We need the insulation for a 690 V pin busbar, 50,000 a year. It must hold three copper combs permanently, pass 2.5 kV between phases and to the outside, be flame class V-0 and bear 100 °C.

Datum: tip and axis of pin 1; x right, y back, z up, in mm. Nine 2 mm square pins stand at x = 0, 14.4, 28.8, repeated at +45 and +90. In each group their tops are at z = 28, 24, 20.

Pins of equal height share a rail, 2 thick and flush with their tops. It fills y = 3 to 9.5, from 1 left of its first axis to 3 right of its last. Lugs reach forward to y = -1 and 3 right of each axis. Rear-edge notches 22.5 and 67.5 from the first pin allow gripping.

Pins enter 3.5 mm square terminal mouths, bare for 10 to 12. Surface path between pins: 14 minimum. Room: 35 high, 15 deep.

A joint between rails only 2 mm apart would be a leakage path, so the body is one shot of PBT-GF30 V0, moulded over the combs. It grips the buried rails and lugs, so no pin can be drawn out.

The spine is 9 mm deep. Its three tiers, each 96 mm long, step sideways with the rails, so no resin fills the empty ends. It leaves 1 mm before the rails and 1.5 mm behind them. The thinnest wall over a rail is about 0.8 mm, at its left end after draft.

Sleeves of 3.8 × 4 mm leave 11.3 mm of pin bare. They taper to 2.8 × 3 mm, so they enter the mouths and stop there. The surface path between pins is about 21 mm. Wider heads cover the lugs.

Draft of 0.75° runs both ways from the spine's front face. Six pairs of marks, 0.7 mm deep, remain in the rear face where withdrawing forks held the rails.

The part in build123d (millimetres):

```python
"""Body. The insulation, moulded over the combs in one shot. Origin: the tip of pin 1."""

import math
from build123d import *

BREAKERS = 3
BREAKER_PITCH = 45
PHASES = range(3)
POLE_PITCH = 14.4
PIN_WIDTH = 2
PIN_LENGTH = 11.3
PIN_RADIUS = 0.2  # on the corners of the drawn square wire
PIN_X = [n * BREAKER_PITCH for n in range(BREAKERS)]
HEIGHT = 29.5
TIER_HEIGHT = (4.5, 4, 4.5)
SPINE_DEPTH = 9
SLEEVE_WIDTH = 3.8
SLEEVE_DEPTH = 4
NOSE_LENGTH = 1.2
NOSE_TAPER = 0.5
HEAD_WIDTH = 6
HEAD_TOP = (HEIGHT, 26.5, 22.2)
HEAD_HEIGHT = (4, 5.3, 5.2)
GUSSET_HEIGHT = (2.2, 1.7, 0)
CORNER_WIDTH, CORNER_HEIGHT = 1.2, 2  # cut corners of the middle head
CORNER_RADIUS = 0.5
BLEND = 0.3
DRAFT = 0.75  # both ways from the spine's front face
SPINE_FRONT = SLEEVE_DEPTH / 2
SPINE_BACK = SPINE_FRONT + SPINE_DEPTH
TIER_TOP = [HEIGHT - sum(TIER_HEIGHT[:phase]) for phase in PHASES]
TIER_LENGTH = PIN_X[-1] + HEAD_WIDTH
SPINE_MIDDLE = TIER_TOP[1] - TIER_HEIGHT[1] / 2
PARTING = Plane.XZ.offset(-SPINE_FRONT)
STRIP = 2
RAIL_WIDTH = 6.5  # 13 mm2 for 64 A
RAIL_PITCH = 4
FRONT_WALL = 1
LUG_WIDTH = 4  # fills a head, with twice the pin's section
ROOT_RADIUS = 1  # where a lug leaves its rail
LUG_RADIUS = 0.5
RAIL_START = -PIN_WIDTH / 2
RAIL_LENGTH = PIN_X[-1] + LUG_WIDTH
RAIL_FRONT = SPINE_FRONT + FRONT_WALL
RAIL_BACK = RAIL_FRONT + RAIL_WIDTH
RAIL_Z = [SPINE_MIDDLE + (1 - phase) * RAIL_PITCH for phase in PHASES]
WIRE_LENGTH = [z + STRIP / 2 for z in RAIL_Z]
FORK_WIDTH, FORK_HEIGHT = 3, 4
FORK_REACH = 0.7  # of its prongs over the rail, and the depth of their marks in the rear face
LEAD_IN = 20  # degrees, on prongs, notches and the mould's grooves
NOTCH_DEPTH = 0.5
FLARE = math.tan(math.radians(LEAD_IN))
SUPPORT_X = [x + BREAKER_PITCH / 2 for x in PIN_X[:-1]]
RAIL_PLACES = [Pos(phase * POLE_PITCH, 0, RAIL_Z[phase]) for phase in PHASES]
PIN_PLACES = [[Pos(x + phase * POLE_PITCH, 0, 0) for x in PIN_X] for phase in PHASES]
SUPPORT_PLACES = [place * Pos(x, 0, 0) for place in RAIL_PLACES for x in SUPPORT_X]


def flanks(builder):
    """The faces of a prism that run along the mould's pull, Y."""
    return builder.faces().sort_by(Axis.Y)[1:-1]


def make_rail():
    """A flat bar with a lug for each pin, which is welded into the lug's corner. Origin: the first pin's seat."""
    with BuildPart() as rail:
        with BuildSketch() as outline:
            with Locations((RAIL_START, RAIL_FRONT)):
                Rectangle(RAIL_LENGTH, RAIL_WIDTH, align=Align.MIN)
            # Lugs
            with Locations([(x + RAIL_START, RAIL_FRONT) for x in PIN_X]):
                Rectangle(LUG_WIDTH, RAIL_FRONT + PIN_WIDTH / 2, align=(Align.MIN, Align.MAX))
            fillet(outline.vertices().group_by(Axis.Y)[1], ROOT_RADIUS)
            fillet(outline.vertices().group_by(Axis.Y)[0], LUG_RADIUS)
            # Seats: each touches its pin on two faces
            with Locations([(x + PIN_WIDTH / 2, PIN_WIDTH / 2) for x in PIN_X]):
                RectangleRounded(LUG_WIDTH, LUG_WIDTH, PIN_RADIUS, align=Align.MAX, mode=Mode.SUBTRACT)
            # Notches for the mould's forks
            with Locations([(x, RAIL_BACK - NOTCH_DEPTH / 2) for x in SUPPORT_X]):
                Trapezoid(FORK_WIDTH + 2 * NOTCH_DEPTH * FLARE, NOTCH_DEPTH, 90 - LEAD_IN, rotation=180,
                          mode=Mode.SUBTRACT)
        extrude(amount=STRIP / 2, both=True)
    return rail.part


def make_pin(phase):
    """A length of square wire, from the terminal to the top of that phase's rail. Origin: the tip."""
    with BuildPart() as pin:
        with BuildSketch():
            RectangleRounded(PIN_WIDTH, PIN_WIDTH, PIN_RADIUS)
        extrude(amount=WIRE_LENGTH[phase])
    return pin.part


def prongs():
    """The two prongs of a fork. Origin: the middle of the floor between them."""
    with BuildPart() as pair:
        with BuildSketch(Plane.YZ):
            Polygon((0, STRIP / 2), (0, FORK_HEIGHT / 2), (-FORK_REACH, FORK_HEIGHT / 2),
                    (-FORK_REACH, STRIP / 2 + FORK_REACH * FLARE), align=None)
        extrude(amount=FORK_WIDTH / 2, both=True)
        mirror(about=Plane.XY)
    return pair.part


def sleeve(phase):
    """The head and sleeve over one leg of that phase, standing on the spine's front face."""
    side, top = SLEEVE_WIDTH / 2, HEAD_TOP[phase]
    right, chin = HEAD_WIDTH - side, top - HEAD_HEIGHT[phase]
    crown = [(right, top), (-side, top)]
    if phase == 1:
        crown = [(right, top - CORNER_HEIGHT), (right - CORNER_WIDTH, top),
                 (CORNER_WIDTH - side, top), (-side, top - CORNER_HEIGHT)]
    with BuildPart() as leg:
        with BuildSketch(PARTING) as outline:
            Polygon((-side, PIN_LENGTH), (side, PIN_LENGTH), (side, chin - GUSSET_HEIGHT[phase]),
                    (right, chin), *crown, align=None)
            fillet(outline.vertices().sort_by(Axis.Y)[2:], CORNER_RADIUS)
        extrude(amount=SLEEVE_DEPTH)
        draft(flanks(leg).sort_by(Axis.Z)[1:], PARTING, DRAFT)
        end = leg.faces().sort_by(Axis.Z)[0]
        chamfer(end.edges(), NOSE_TAPER, NOSE_LENGTH, reference=end)
        fillet(leg.faces().sort_by(Axis.Y)[0].edges(), BLEND)
    return leg.part


def envelope():
    """The body's outer shape, which is also the room in its mould."""
    sleeves = [place * sleeve(phase) for phase in PHASES for place in PIN_PLACES[phase]]
    mark = prongs()
    # Three tiers, each one pole further along
    with BuildSketch(PARTING) as tiers:
        for phase in PHASES:
            with Locations((phase * POLE_PITCH - SLEEVE_WIDTH / 2, TIER_TOP[phase])):
                Rectangle(TIER_LENGTH, TIER_HEIGHT[phase], align=(Align.MIN, Align.MAX))
        fillet(tiers.vertices(), CORNER_RADIUS)
    # Blends round the sleeves' roots, run on a wide wall and trimmed to the tiers
    with BuildPart() as roots:
        with Locations((0, SPINE_FRONT, HEIGHT / 2)):
            Box(3 * TIER_LENGTH, SPINE_DEPTH, HEIGHT, align=(Align.CENTER, Align.MIN, Align.MIN))
        add(sleeves)
        wall = roots.faces().filter_by(Plane.XZ).sort_by(SortBy.AREA)[-2]
        fillet([edge for edge in wall.edges() if edge.is_interior], BLEND)
        extrude(tiers.sketch, amount=2 * BLEND, mode=Mode.INTERSECT)
    with BuildPart() as shape:
        extrude(tiers.sketch, amount=-SPINE_DEPTH)
        draft(flanks(shape), PARTING, -DRAFT)
        fillet(shape.faces().sort_by(Axis.Y)[-1].edges(), BLEND)
        add(sleeves)
        add(roots.part)
        # Marks of the withdrawn forks
        with Locations(SUPPORT_PLACES), Locations((0, SPINE_BACK, 0)):
            add(mark, mode=Mode.SUBTRACT)
    return shape.part


def inserts():
    """The three welded combs that are laid in the body's mould."""
    return [*(place * make_rail() for place in RAIL_PLACES),
            *(place * make_pin(phase) for phase in PHASES for place in PIN_PLACES[phase])]


outside, combs = envelope(), inserts()
with BuildPart() as body:
    add(outside)
    add(combs, mode=Mode.SUBTRACT)

result = body.part
```
